- Purpose: keeps the tilting axle of a toy quadcopter's rear rotors in its open seats, and stops it at 0 degrees.
- Coordinates: x from the craft's centre line, y toward the tail from its middle, z from the floor.
- Axle: 3.8 mm, along x at y 12, z 20; it turns 90 degrees by hand. Its seats fill |x| 4.9 to 6.3 up to z 20.
- Axle's two stop cheeks: |x| 3.5 to 4.7, reaching 4.2 mm ahead of the axis, with flat tops at z 20 when they must stop.
- Frame posts: 3 mm across, tops at z 20, centres x ±6.5, y 7.7, each with a 1.1 mm pilot hole.
- Flight board: ends at y 5.9.
- Canopy's inside over the axle: about z 23.8 at |x| 4.1, 23.1 at |x| 4.6 and 22.6 from |x| 5 outward.
- Load: 3 N pressed down on a rotor guard, 33 mm behind the axis, gives 24 N upward at the cheeks' front edges.
- Quantity: 100,000 a year.

The 24 N comes up at y 7.8, almost in line with the posts at y 7.7. A flat plate screwed to both posts therefore takes it with little bending lengthwise. The plate is 1.4 mm thick and 16 mm wide at the posts, and its underside is the stop face.

Behind the posts it narrows to 9.2 mm, because from |x| 5 the canopy is too low for what follows. There a half-round tunnel of 4.0 mm bore covers the axle with 0.1 mm of radial play and a 0.8 mm wall. The tunnel's top is at z 22.8. Square ends would come within 0.2 mm of the sloping canopy, so they have 0.5 mm chamfers.

Acetal slides well on the axle without grease. Moulding forms tunnel, plate and both 1.6 mm screw holes in one stroke of a plain two-plate mould. The front edge, at y 6.2, clears the board by 0.3 mm.

The model, in build123d:

```python
"""Hinge cap."""

from functools import cache
from build123d import *

WALL = 0.8
HINGE_Y, HINGE_Z = 12, 20
POST_D = 3
CAP_SCREW = (6.5, 7.7)
SCREW_HOLE = 1.6
SEAT_D = 4
SADDLE_REAR = 14.9
CAP_T, CAP_FRONT, CAP_W = 1.4, 6.2, 9.2


def both_sides(half):
    return [*half, *((-x, y) for x, y in reversed(half))]


def outline(plane, points, rounds=None):
    """A closed outline on a plane; rounds gives a radius to corners by their number."""
    with BuildSketch(plane) as sketch:
        Polygon(*points, align=None)
        for corner, radius in (rounds or {}).items():
            fillet(sketch.vertices().sort_by_distance((*points[corner], 0))[0], radius)
    return sketch.sketch


@cache
def make_hinge_cap():
    ear, half = CAP_SCREW[0] + POST_D / 2, CAP_W / 2
    with BuildPart() as cap:
        extrude(outline(Plane.XY.offset(HINGE_Z), both_sides([(ear, CAP_FRONT), (ear, CAP_SCREW[1] + 1.3), (half, HINGE_Y - SEAT_D / 2), (half, SADDLE_REAR)]),
                        {0: 1.2, 1: 0.8, 3: 0.3, 4: 0.3, 6: 0.8, 7: 1.2}), CAP_T, dir=(0, 0, 1))
        # Tunnel over the axle, its ends chamfered to clear the canopy
        roof = SEAT_D / 2 + WALL
        revolve(outline(Plane((0, HINGE_Y, HINGE_Z)), both_sides([(half, 0), (half, roof - 0.5), (half - 0.5, roof)])), Axis((0, HINGE_Y, HINGE_Z), (1, 0, 0)), 180)
        with Locations(Location((0, HINGE_Y, HINGE_Z), (0, 90, 0))):
            Cylinder(SEAT_D / 2, 2 * CAP_W, mode=Mode.SUBTRACT)
        with Locations(*((side * CAP_SCREW[0], CAP_SCREW[1], HINGE_Z + CAP_T) for side in (1, -1))):
            Hole(SCREW_HOLE / 2)
    return cap.part


result = make_hinge_cap()
```
